- The upright pivot on which a humanoid robot's chest turns about its spine; two needed a year.
- Datum: top of the spine's boss, z = 0. Below it is a socket 9 mm deep with eight round teeth for a 25 mm shaft, and an M10 thread under its floor.
- Two tapered roller bearings, 25 × 42 × 12 mm: the lower inner ring stands on the boss, the upper one ends at z = 67. Inner rings are 30.4 mm outside.
- A ground shim, nominally 1.5 mm, sits under the upper ring to set the bearings.
- An encoder ring, 25 mm bore and 7 mm high, stands on the upper bearing and must carry no clamping force.
- An M10 bolt with a washer, 30 mm outside, comes from above, tightened to 34 kN.
- Loads: 4.2 kN sideways, acting 44.5 mm below the datum, and up to 100 N m of tilting from the leaning chest.

The sideways force and the tilting can add up, so this is a bending part. I turn it from 42CrMo4, grind the journals and mill the eight teeth.

A 29 mm collar between the bearings does two jobs. Its lower shoulder, at z = 12, clamps the lower ring onto the boss. Its upper one, at 53.5, carries the shim. The toothed end stops 0.5 mm above the socket's floor, so the bolt's force goes through the shoulder. The top reaches z = 75 and takes the washer. At z = 74 it would be level with the encoder ring and leave no gap under the washer's rim, so a shim thicker than 1.5 mm would lift the ring into the clamp. With the shim chosen, and before the rings are pressed on, the top is ground down to stand 0.1 mm above the encoder ring: to z = 74.1 with the nominal shim. Its chamfer is 1.4 mm, of which 0.5 is then left to lead the rings on.

With bearing centres 55 mm apart, bending at the lower shoulder reaches about 280 N m. On a 25 mm journal with an 11 mm bore that is 190 MPa.

The clamped shoulder stays closed up to about 215 N m. The cylinder force alone gives 189; with the full lean added, the toothed end in its tight socket has to help. That is this joint's weak spot.

The model, in CadQuery:

```python
"""Spine post. The chest turns on it; z = 0 is the top of the spine's boss"""

import math
import cadquery as cq

CLEAR = {3: 3.4, 4: 4.5, 5: 5.5, 6: 6.6, 8: 9, 10: 11}
LEAD_IN = 0.4
PRESS = 0.02
CONE_SHIM = 1.5                                           # lies under the upper ring, ground to the bearings as measured
SPLINE_H = 2.5
SPLINE_R = 1.8
SPLINE_TIP = 0.3
ENCODER_H = 7
TOP_SPARE = 1                                             # of the post over the encoder ring; ground down to 0.1 once the shim is chosen
ENCODER_PILOT = 1.5
SOCKET = 9

JOURNAL, WIDTH, TEETH, DRAW = 25, 12, 8, 10               # the medium actuator's journal, bearing width, teeth and draw bolt
K5 = JOURNAL + 0.012                                      # the journals as finished
YAW_Z = (-138, -68)
YAW_SPAN = YAW_Z[1] - YAW_Z[0] - 2 * ENCODER_PILOT


def swung(point, degrees):
    c, s = math.cos(math.radians(degrees)), math.sin(math.radians(degrees))
    return point[0] * c - point[1] * s, point[0] * s + point[1] * c


def belt(work, *circles):
    """The outline that runs anticlockwise round circles (u, v, r); a negative radius is a hollow."""
    runs = []
    for a, b in zip(circles, circles[1:] + circles[:1]):
        normal = math.atan2(b[1] - a[1], b[0] - a[0]) - math.acos((a[2] - b[2]) / math.dist(a[:2], b[:2]))
        runs.append([(c[0] + c[2] * math.cos(normal), c[1] + c[2] * math.sin(normal)) for c in (a, b)])
    work = work.moveTo(*runs[0][0])
    for (_, b), (c, _) in zip(runs, runs[1:] + runs[:1]):
        work = work.lineTo(*b).tangentArcPoint(c, relative=False)
    return work.close()


def spline(work, journal, teeth, grow=0):
    """Round teeth and gaps, one tooth toward +u."""
    tip = journal / 2 - SPLINE_TIP
    rings = ((tip - SPLINE_R, SPLINE_R + grow), (tip - SPLINE_H + SPLINE_R, grow - SPLINE_R))
    return belt(work, *[(*swung((rings[k % 2][0], 0), 180 * k / teeth), rings[k % 2][1]) for k in range(2 * teeth)])


span = YAW_SPAN
bore, journal, end, top = CLEAR[DRAW] / 2, K5 / 2, 0.5 - SOCKET, span + ENCODER_H + TOP_SPARE
lead = LEAD_IN + TOP_SPARE                                # long enough to leave a lead-in when the top is ground

post = (
    cq.Workplane("XZ")
    .polyline([
        (bore, end), (journal - 1, end), (journal, end + 1), (journal, WIDTH), (journal + 2, WIDTH),
        (journal + 2, span - WIDTH - CONE_SHIM), (journal, span - WIDTH - CONE_SHIM),
        (journal, top - lead), (journal - lead, top), (bore, top),
    ])
    .close()
    .revolve(360, (0, 0, 0), (0, 1, 0))
)

gaps = spline(cq.Workplane("XY", origin=(0, 0, end)).circle(JOURNAL), JOURNAL, TEETH, PRESS / 2).extrude(SOCKET)

result = post.cut(gaps)
```
